Two of these guide one aluminium tube inside another in a lamp's telescopic pole. Heights are from the inner tube's foot.

- Inner tube: 24 mm outside, 23.2 mm bore, with a groove 2 mm wide down its front. On the right it has a 7 mm hole at 10 mm and a 5 mm hole at 35 mm; on the left the sizes change places.
- Outer tube: 25.2 mm bore. A lip with a 24.3 mm opening stops the slide.
- A leaf spring, 36 x 3 x 0.3 mm, lies behind the inner tube, centred at 22.5 mm, and presses it forward with up to 30 N. It must be kept in place.
- The joint carries a 4 N m bending moment and is moved by hand.
- Nothing may stand into the inner tube's bore.
- 100,000 a year, two a lamp.

One moulding can serve both sides, because the tube's left holes are its right holes turned upside down. The shoe is a half shell in PA6, which slides on aluminium without grease. It is 0.55 mm thick, so the pair measures 25.1 mm and has 0.05 mm a side in the outer tube.

Its length of 45 mm carries the moment: with the pressure falling off evenly from each end, 4 N m / 30 mm = 133 N at each end.

Two pegs, 7.08 and 5.08 mm across, press into the holes, and their unequal sizes allow only one way round. They end 0.05 mm short of the tube's bore.

At the front each shell stops 1.6 mm from the centre line, clear of the groove. At the back the pair frames a window, 36.4 x 3.2 mm, that shuts the spring in. The gate sits in a notch 0.6 mm deep, so its stub can't touch the lip.

CAD program (OpenSCAD, mm):

```openscad
/* Shoe 24. */

$fn = 96;
eps = 0.01;

SHUT_OFF = 4;  // degrees of lean where a mould's halves shut on each other
TUBE_D = [26, 24, 22, 20, 18, 16, 14, 12];  // steps of 2 leave room for shoes and springs
TUBE_WALL = 0.4;
TOP_WALL = 1;
WALLS = [for (k = [0 : len(TUBE_D) - 1]) k < len(TUBE_D) - 1 ? TUBE_WALL : TOP_WALL];
SHOE_L = 45;
SHOE_T = 0.55;
SHOE_GAP = 0.2;  // 0.05 clear in bores that are drawn to 0.02
SHOE_CHAMFER = 0.15;
PEGS = [[10, 7], [35, 5]];  // height and diameter: of two sizes, so that a shoe fits its tube only one way round
GATE_NOTCH = [4, 0.6];  // in a shoe's end; it keeps the gate's vestige off the stops
LEAF = [36, 3, 0.3];
SHOE_WINDOW = [LEAF[0] + 0.4, LEAF[1] + 0.2];

// A round bar as long as a shoe, and eps longer at each end
module rod(d) {
    translate([0, 0, -eps])
        cylinder(d = d, h = SHOE_L + 2 * eps);
}

// A round bar as long as a shoe, with chamfered ends
module chamfered_rod(d, chamfer) {
    hull() {
        cylinder(d = d - 2 * chamfer, h = SHOE_L);
        translate([0, 0, chamfer])
            cylinder(d = d, h = SHOE_L - 2 * chamfer);
    }
}

// Half the slide spring's window, with leaning ends, from the axis to reach behind it
module shoe_window(reach) {
    depth = SHOE_WINDOW[1] / 2;
    half = SHOE_WINDOW[0] / 2;
    wide = half + depth * tan(SHUT_OFF);
    translate([0, reach, SHOE_L / 2])
        rotate([90, 0, 0])
            linear_extrude(height = reach)
                polygon([[0, -wide], [depth, -half], [depth, half], [0, wide]]);
}

// The foot of a tube of radius r, with holes for the pegs
module seat(r, wall) {
    difference() {
        rod(2 * r);
        for (peg = PEGS)
            translate([0, 0, peg[0]])
                rotate([0, 90, 0])
                    cylinder(d = peg[1] + 0.08, h = 2 * r);
    }
    rod(2 * (r - wall) + 0.1);  // the pegs end just short of the bore
}

// Half shell, pressed by its pegs into the foot of tube k, with a lead-in at each end. Its twin is the same piece upside down:
// at the front the two leave the tube's groove free, and room for the outer tube's rib in it, if that tube has one;
// at the back they frame the slide spring
module make_shoe(k) {
    r = TUBE_D[k] / 2;
    difference() {
        intersection() {
            chamfered_rod(2 * (r + SHOE_T), SHOE_CHAMFER);
            // half space
            translate([SHOE_GAP / 2, -2 * r, -eps])
                cube([2 * r, 4 * r, SHOE_L + 2 * eps]);
        }
        seat(r, WALLS[k]);
        // rib room
        translate([-SHOE_WINDOW[1] / 2, -1.5 * r, -eps])
            cube([SHOE_WINDOW[1], r, SHOE_L + 2 * eps]);
        shoe_window(2 * r);
        // notch
        translate([r / 2, -GATE_NOTCH[0] / 2, -eps])
            cube([r, GATE_NOTCH[0], GATE_NOTCH[1] + eps]);
    }
}

make_shoe(1);
```
